- The rear half of a toy robot that lies face down under a car's bonnet, head forward. It also joins the car's nose to its cab.
- Datum: x rearward, y from the middle, z from the floor.
- Front half: meets it at z 43, with 2 mm dowel holes, 4.5 deep, at (48.5, ±12).
- Cab bosses above, 4.6 mm, for ST2.2 screws: at (32.3, 0), ending at z 44.5, its screw coming up through both halves; and at (66, 0), ending at z 55.5.
- Nose: two arms with inner faces at y ±8.3 turn 85° on a 2 mm cross pin at x 58, z 52.
- Separate arms: flat, at y ±19.1, each glued by two pegs of 2.26 mm at (x 39.5, z 46.2) and (49.5, 46.6).
- Bonnet's inside: z 47 at x 13, 51 at x 20 and 54 at x 33. From x 50 on, the cabin leaves room up to z 60.
- Load: 184 N on the pin at worst.
- 300,000 a year.

Since the robot already lies between cab and nose, its waist can be the joint, and no separate bracket is needed. The half is an ABS shell with walls of about 1 mm, open toward the front half, with head, back and waist drawn as three tapered blocks under the bonnet's line.

The waist is 15.8 mm wide at most, which leaves at least 0.4 mm to each nose arm. Its two walls carry the pin in 2.15 mm holes: 184 / (2 × 1 × 2) = 46 MPa, about as much as ABS bears, so the worst pull needs a test.

Two screws take that load into the cab. One passes through a well at the collar, which takes the cab's boss and also clamps the halves together. The other holds a 1.2 mm tab behind the waist, braced by two gussets. Two 1.86 mm dowels line up the halves. The cross holes for pin and arms need a slide on each side. Under the tab, the waist's rear wall is shaped by steel that must draw downward, and with the taper of the other walls it would lean 0.14 mm the wrong way. So a strip thickens it there, whose face runs from x 62.1 at z 43 to x 62.2 under the tab. The strip is 12 mm wide at z 43 and 11 mm under the tab: at the tab's own 8 mm, only 0.1 mm of steel would stand outside each gusset, and now it is 1.6 mm. All else draws straight.

The part in FreeCAD (millimetres):

```python
"""Figure back. The robot's back; its waist carries the pin that the nose hangs on."""

import math
import FreeCAD as App
import Part
from FreeCAD import Vector

SLIP = 0.14
CLEAR_D = 2.5
BOSS_D = 4.6
UNDER_HEAD = 1.2  # thickness of the tab that the rear screw clamps
WAIST_PIVOT = (58, 52)
LIFT_PIVOT = (71.5, 44.5)
NOSE_PIVOT = (36, 27.5)
PIN_D = 2
PIN_PLAY = 0.15
FIGURE_Z = 43  # where its halves meet
COLLAR_SCREW, BACK_SCREW, FIGURE_PEGS = (32.3, 0), (66, 0), [(48.5, -12), (48.5, 12)]
COLLAR_Z = 44.5
BACK_Z = 55.5
WAIST_Y = 7.9
SHOULDER = (39.5, 46.2)
ARM_PEG = (49.5, 46.6)
SHOULDER_D = 2.4
HEAD = [(9.8, 7, 2), (13, 11, 2), (26, 10.6, 3), (30.6, 6, 1.5)]
CHEST = [(31.8, 10, 2), (34.5, 19, 1.5), (53.8, 19, 2)]
Z = Vector(0, 0, 1)


def polar(centre, radius, angle):
    return centre[0] + radius * math.cos(math.radians(angle)), centre[1] + radius * math.sin(math.radians(angle))


def spot(axis, u, v, level):
    """A sketch across "x" is drawn in (y, z), across "y" in (x, z), across "z" in (x, y)."""
    return Vector(*{"x": (level, u, v), "y": (u, level, v), "z": (u, v, level)}[axis])


def both(half):
    """An outline that is symmetric about the car's middle, from its half in (x, y)."""
    return [*half, *((x, -y, *r) for x, y, *r in reversed(half) if y)]


def rect(u0, u1, v0, v1, radius=0):
    return [(u0, v0, radius), (u1, v0, radius), (u1, v1, radius), (u0, v1, radius)]


def outline(axis, corners, level, inset=0.0):
    """Lines and arcs through corners (u, v) or (u, v, radius), drawn in by inset all round."""
    points = [Vector(c[0], c[1], 0) for c in corners]
    hand = math.copysign(1, sum(a.cross(b).z for a, b in zip(points, points[1:] + points[:1])))
    ends = []
    for k, corner in enumerate(points):
        come = (corner - points[k - 1]).normalize()
        go = (points[(k + 1) % len(points)] - corner).normalize()
        turn = math.atan2(come.cross(go).z, come.dot(go))
        inward = Z.cross(come + go).normalize() * hand
        p = corner + inward * (inset / math.cos(turn / 2))
        radius = corners[k][2] if len(corners[k]) > 2 else 0
        if radius:
            radius = max(radius - inset * hand * math.copysign(1, turn), 0.1)
            run = radius * math.tan(abs(turn) / 2)
            crown = p + (go - come).normalize() * (radius / math.cos(turn / 2) - radius)
            ends.append([p - come * run, crown, p + go * run])
        else:
            ends.append([p])
    ends = [[spot(axis, p.x, p.y, level) for p in group] for group in ends]
    edges = []
    for k, group in enumerate(ends):
        if len(group) == 3:
            edges.append(Part.Arc(*group).toShape())
        edges.append(Part.LineSegment(group[-1], ends[(k + 1) % len(ends)][0]).toShape())
    return Part.Wire(edges)


def stack(axis, *levels):
    """A faceted solid through (corners, level) or (corners, level, inset)."""
    return Part.makeLoft([outline(axis, *level) for level in levels], True, True)


def prism(axis, corners, start, end, draft=0.0, inset=0.0):
    """The outline run from start to end; it narrows by draft degrees on its way."""
    if draft:
        return stack(axis, (corners, start, inset), (corners, end, inset + abs(end - start) * math.tan(math.radians(draft))))
    return Part.Face(outline(axis, corners, start, inset)).extrude(spot(axis, 0, 0, end - start))


def peg(axis, at, diameter, start, end, draft=0.0):
    """A round boss or hole from start to end; it narrows by draft degrees on its way."""
    base, direction, length = spot(axis, *at, start), spot(axis, 0, 0, end - start), abs(end - start)
    if draft:
        return Part.makeCone(diameter / 2, diameter / 2 - length * math.tan(math.radians(draft)), length, base, direction)
    return Part.makeCylinder(diameter / 2, length, base, direction)


def pair(solid):
    """The solid and its mirror image on the other side of the car."""
    return [solid, solid.mirror(Vector(0, 0, 0), Vector(0, 1, 0))]


def way(start, end):
    return math.degrees(math.atan2(end[1] - start[1], end[0] - start[0]))


def taken_up(pivot, hand=1):
    """The middle of a pivot's hole. In the shut car a link from the body, at LIFT_PIVOT, pulls the nose back and up at NOSE_PIVOT.
    The hole lies half the pin's play off the pin along that line, so that the cab is shut with the play taken up."""
    return polar(pivot, hand * PIN_PLAY / 2, way(LIFT_PIVOT, NOSE_PIVOT))


def stud(axis, at, diameter, start, end):
    """A peg with a lead-in at its end."""
    neck = end - math.copysign(0.35, end - start)
    return peg(axis, at, diameter, start, neck).fuse(peg(axis, at, diameter, neck, end, 35))


def collar(diameter, start, end, draft=0.0):
    return peg("z", COLLAR_SCREW, diameter, start, end, draft)


def back_forms(depth=0.0):
    """Head, back and waist of the rear half, or the hollows that lie depth inside them."""
    crown = [(20, 5, 2), (21.5, 8, 2), (26, 7.8, 3), (29.8, 4.5, 1.5)]
    nape = [(13.4, 6.6, 2), (16, 10.6, 2), (26, 10.2, 3), (30.3, 5.7, 1.5)]
    back = [(34, 9, 2), (36.4, 16.8, 1.5), (52.6, 16.8, 2)]
    low, waist = FIGURE_Z - depth, rect(50, 62, -WAIST_Y, WAIST_Y, 1.5)
    head = stack("z", (both(HEAD), low, depth * 0.4 if depth else 0), (both(nape), 46 - depth * 0.4, depth),
                 (both(crown), 49.6 - depth, depth * 0.6))
    return [head.common(prism("z", both(HEAD), 40, 60, inset=depth - 0.01)),
            stack("z", (both(CHEST), low, depth), (both(CHEST), 49 - depth / 2, depth + 0.15), (both(back), 51 - depth, depth * 0.6)),
            stack("z", (waist, low, depth), (waist, BACK_Z - depth, depth + 0.15))]


forms = back_forms()
forms += pair(stack("z", (rect(14.5, 26, 9, 14, 1.5), FIGURE_Z), (rect(17.5, 25.4, 9, 13.2, 1.5), 46.4)))  # ears
forms.append(prism("z", rect(28.5, 36, -7, 7, 1), FIGURE_Z, 46, 6))  # neck
forms.append(prism("z", rect(60, BACK_SCREW[0] + 3, -4, 4, 2), BACK_Z - UNDER_HEAD, BACK_Z))
forms += pair(prism("y", [(61.5, BACK_Z - 4), (61.5, BACK_Z - 1), (BACK_SCREW[0] + 1.5, BACK_Z - 1)], 2.9, 3.9))  # gussets
# A strip on the waist's rear wall leans back, so that the steel under the tab draws downward
forms.append(stack("z", (rect(61.5, 62.1, -6, 6), FIGURE_Z), (rect(61.5, 62.2, -5.5, 5.5), BACK_Z - UNDER_HEAD)))
figure = forms[0].multiFuse(forms[1:]).removeSplitter()

# Inside
keep = [peg("z", COLLAR_SCREW, 7.6, 40, 56, -1), *(peg("z", at, 3.4, FIGURE_Z - 2, 56, -1) for at in FIGURE_PEGS)]
figure = figure.cut([room.cut(keep) for room in back_forms(1)])
# dowels; the collar screw draws the halves together
figure = figure.multiFuse([stud("z", at, 2 - SLIP, FIGURE_Z, FIGURE_Z - 3.5) for at in FIGURE_PEGS]).removeSplitter()
figure = figure.cut([peg("z", COLLAR_SCREW, BOSS_D + 0.3, COLLAR_Z, 56, -1.5), collar(CLEAR_D, 42, 45),
                     peg("z", BACK_SCREW, CLEAR_D, 53, 57)])
figure = figure.cut([peg("y", taken_up(WAIST_PIVOT), PIN_D + PIN_PLAY, -9, 9),
                     *(hole for at in (SHOULDER, ARM_PEG) for hole in pair(peg("y", at, SHOULDER_D, 16, 21)))])

result = figure
Part.show(result)
```
